A lithium pouch cell in a toy lies face up under a circuit board, and an insulating layer must keep the board's soldered parts from wearing through its skin. Measured from the cell's centre, the face to protect runs from x = -16 to +12 mm and y = -10 to +10 mm; beyond x = 12 the cell steps down and its leads rise, so that end stays free. A steel socket shell hangs just beside the face, from x = -3.75 to +3.75 and y = -10.2 to -15.2, with its underside only 0.3 mm above the face, and foam pads will be stuck on top; 200,000 are needed each year.

With 0.3 mm between cell and socket, only a film fits. I take self-adhesive PET, 0.125 mm thick, which leaves 0.175 mm under the shell and gives the pads a firm surface.

The film covers the full-height face, 28 × 20 mm, and stops at the step so that the leads can rise. A flap 9 mm wide and 4 mm long continues under the socket. It is 0.75 mm wider than the shell on each side and keeps the steel off the pouch's edge. The last 1.2 mm of the shell lies beyond the flap, but also more than 4 mm away from the cell.

A steel-rule die cuts the outline in one stroke. All corners have a 1 mm radius, which suits the bent rule and gives the film no sharp corner to lift.

The part in build123d (millimetres):

```python
"""Cell cover."""

from functools import cache
from build123d import *

CELL, CELL_STEP = (32, 20, 7), (4, 4)  # 702030 pack, with the taped step that holds its protection circuit
COVER = (CELL[0] - CELL_STEP[0], CELL[1], 0.125)  # film between the pouch and the board's parts
COVER_FLAP = (9, 4)  # under the charging socket
COVER_CORNERS = [(COVER[0] - CELL[0] / 2, -COVER[1] / 2), (COVER[0] - CELL[0] / 2, COVER[1] / 2), (-CELL[0] / 2, COVER[1] / 2), (-CELL[0] / 2, -COVER[1] / 2),
                 *[(sx * COVER_FLAP[0] / 2, -COVER[1] / 2 - out * COVER_FLAP[1]) for sx, out in ((-1, 0), (-1, 1), (1, 1), (1, 0))]]
COVER_R = 1


@cache
def make_cell_cover():
    with BuildPart() as film:
        with BuildSketch() as plan:
            Polygon(*COVER_CORNERS, align=None)
            fillet(plan.vertices(), COVER_R)
        extrude(amount=COVER[2])
    return film.part


result = make_cell_cover()
```
